Three of these hold a small circuit board behind the stainless 304 base plate of a vacuum gauge. Take the plate's back face as datum. The board's near face must lie 15.0 mm behind it, parallel. The board is 1.6 thick, with a 2.2 hole on each support's axis for an M2 by 6 screw.

When the sensor is plugged in, the link on the board pushes with 16 N, shared by two supports, so allow 8 N each toward the plate. One support also earths the board to the plate, so contact must be metallic. A round steel chamber passes by; its surface is 2.9 mm from the support's axis. The front of the plate is visible and should show no extra fixings. We need 30,000 a year, for dry indoor air up to 80 °C.

With no fixings allowed on the plate's front, the support is welded to its back. Stainless 304 matches the plate, welds readily and earths the board without plating.

It is turned from 4 mm bar: faced, drilled and tapped at one end and parted at the other, which gives the flat end for the weld. The length is 15.0 mm, straight from the board's position.

At 4 mm diameter it clears the chamber by 0.9 mm and leaves a 1 mm wall round the M2 thread. The screw reaches 6 − 1.6 = 4.4 mm into it, so the thread is 5.5 deep and the core hole 7 deep. The 8 N push is under 1 MPa even on the threaded section, so stiffness and the weld's footing set the diameter, not strength.

CAD program (OpenSCAD, mm):

```openscad
// Pillar. z = 0 is the tapped end, at the board; the plate's back face, the datum, is at z = -PILLAR_L.
// SENSOR_BOARD_AT counts from the plate's front face, so the plate's thickness PLATE_T comes off.

$fn = 96;

TIE_D = 2;
TIE_CORE = 1.6;
SENSOR_BOARD_AT = -17.5;
PILLAR_D = 4;
PILLAR_TAP = 5.5;
PILLAR_CORE = 7;
PLATE_T = 2.5;
PILLAR_L = -SENSOR_BOARD_AT - PLATE_T;
eps = 0.01;

// Blind hole from z = 0 down
module hole(d, depth) {
    translate([0, 0, -depth])
        cylinder(d = d, h = depth + eps);
}

module pillar() {
    difference() {
        translate([0, 0, -PILLAR_L])
            cylinder(d = PILLAR_D, h = PILLAR_L);
        hole(TIE_D, PILLAR_TAP);
        hole(TIE_CORE, PILLAR_CORE);
    }
}

pillar();
```
